A servo opens the belly door of a small aircraft. This part hangs it from a plywood frame, and the servo must be replaceable through the open door below.

Datum: the servo's output axis, which runs fore and aft, at the middle of the arm; x to the left, y aft, z up (mm).

- Servo: case x -6 to 24, y -38 to -3, z -5 to 5. Two ears, 2 thick and 6 long (y -14 to -8), lie at mid-height with screw holes at x -9.3 and 27.3, y -11, for 2.2 mm tapping screws.
- Frame: flat plywood face at y -39, solid only up to z 27. The servo's lead leaves through a window in it, behind the case at x 9, z 0, so that area must stay open.
- Torque: 0.9 N m peak about the output axis.
- Pushrod: it works the arm at y 3. Its line passes 7.7 mm from the output axis with the door shut and 6.1 mm with it open. If the door jams open, the peak torque therefore comes with a pull of 148 N: 120 N sideways and 87 N down.
- Nothing may reach aft of y -5, where the arm swings.
- Yearly quantity: 300.

Replacing the servo from below means that its screws must point down. So the cradle sits above the case, and the ears are drawn up against two arms.

A 2 mm plate, about 43 x 17 mm, is glued to the plywood. It begins just above the case, which leaves the face behind the servo free for the lead. Two arms, 6 mm wide, reach aft from it to y -8. The gap between them is 30.6 mm for the 30 mm case, so they also guide the servo in.

The peak torque alone would put 0.9 N m / 36.6 mm = 25 N on each ear, but the pushrod's pull adds to it. Together they put nearly all of the 87 N on the ear beside the output axis, while both arms share the 120 N sideways. At the plate, 26 mm from the screw and 40 mm from the pushrod, each arm is 17 mm deep and 6 mm wide. The nearer one sees 87 N x 40 mm / 289 mm³ = 12 MPa downward and 60 N x 26 mm / 102 mm³ = 15 MPa sideways: 27 MPa in all, against about 45 MPa for PA12. It tapers to 6 mm at its end, where the pilot hole needs that depth.

The pushrod also pries on that ear, whose front edge lies 3 mm from the screw and 17 mm from the pushrod: at worst 87 N x 17 / 3 = 490 N on one screw. The screws must therefore be 9.5 mm long, to use the whole 7 mm of the pilot hole. Their 5.7 mm of full thread then loads the plastic with about 12 MPa in shear, half of what it bears; 6.5 mm screws would leave less than 3 mm of full thread.

The glue alone does not hold this load. The 2 mm plate spreads the nearer arm's foot over only about 8 x 19 mm of plywood: 87 N x 42 mm / 481 mm³ + 60 N x 28 mm / 203 mm³ = 16 MPa, while plywood splits at a few MPa when pulled across its layers. The plate, as drawn, must therefore become 5 mm thick and also be held by two M3 screws through the plywood, with washers and nuts, close beside the arms at z 18. The nearer screw takes 87 N x 42 mm / 17 mm = 215 N, and some 45 N more from the sideways pull. With its middle 3.8 mm from the arm, it bends the thicker plate with 260 N x 3.8 mm / 42 mm³ = 24 MPa, which PA12 bears.

Plastic bears the load, and the shape is open and angular. PA12 from the powder printer holds the tapping screws without inserts.

The model, in CadQuery:

```python
"""Door servo cradle. The servo hangs under it, so that its screws face the door."""

import cadquery as cq

BOND = 0.15
PLAY = 2 * BOND  # by which a printed seat is larger than what it takes
PLY = 3
PILOT = 1.7
FRAMES = {"cabin": 136, "front": 288, "main": 431, "rear": 654, "boom": 800}  # front faces, measured aft from the aircraft's nose
SERVO_T = 10
EAR_HOLES = (-9.3, 27.3)
EAR_Y = -11
DOOR_HORN_X = 330  # the datum, measured aft from the nose too

wall = FRAMES["front"] + PLY + 0.1 - DOOR_HORN_X
z0 = SERVO_T / 2 + PLAY
cradle = cq.Workplane("XY", origin=(EAR_HOLES[0] - 3, wall, z0)).box(
    EAR_HOLES[1] - EAR_HOLES[0] + 6, 2, 22 - z0, centered=False
)
for x in EAR_HOLES:
    ear = (
        cq.Workplane("YZ", origin=(x - 3, 0, 0))
        .polyline([(wall, 1), (EAR_Y + 3, 1), (EAR_Y + 3, 7), (wall + 2, 18), (wall, 18)])
        .close()
        .extrude(6)
    )
    cradle = cradle.union(ear)

pilots = cq.Workplane("XY").pushPoints([(x, EAR_Y) for x in EAR_HOLES]).circle(PILOT / 2).extrude(12)

result = cradle.cut(pilots)
```
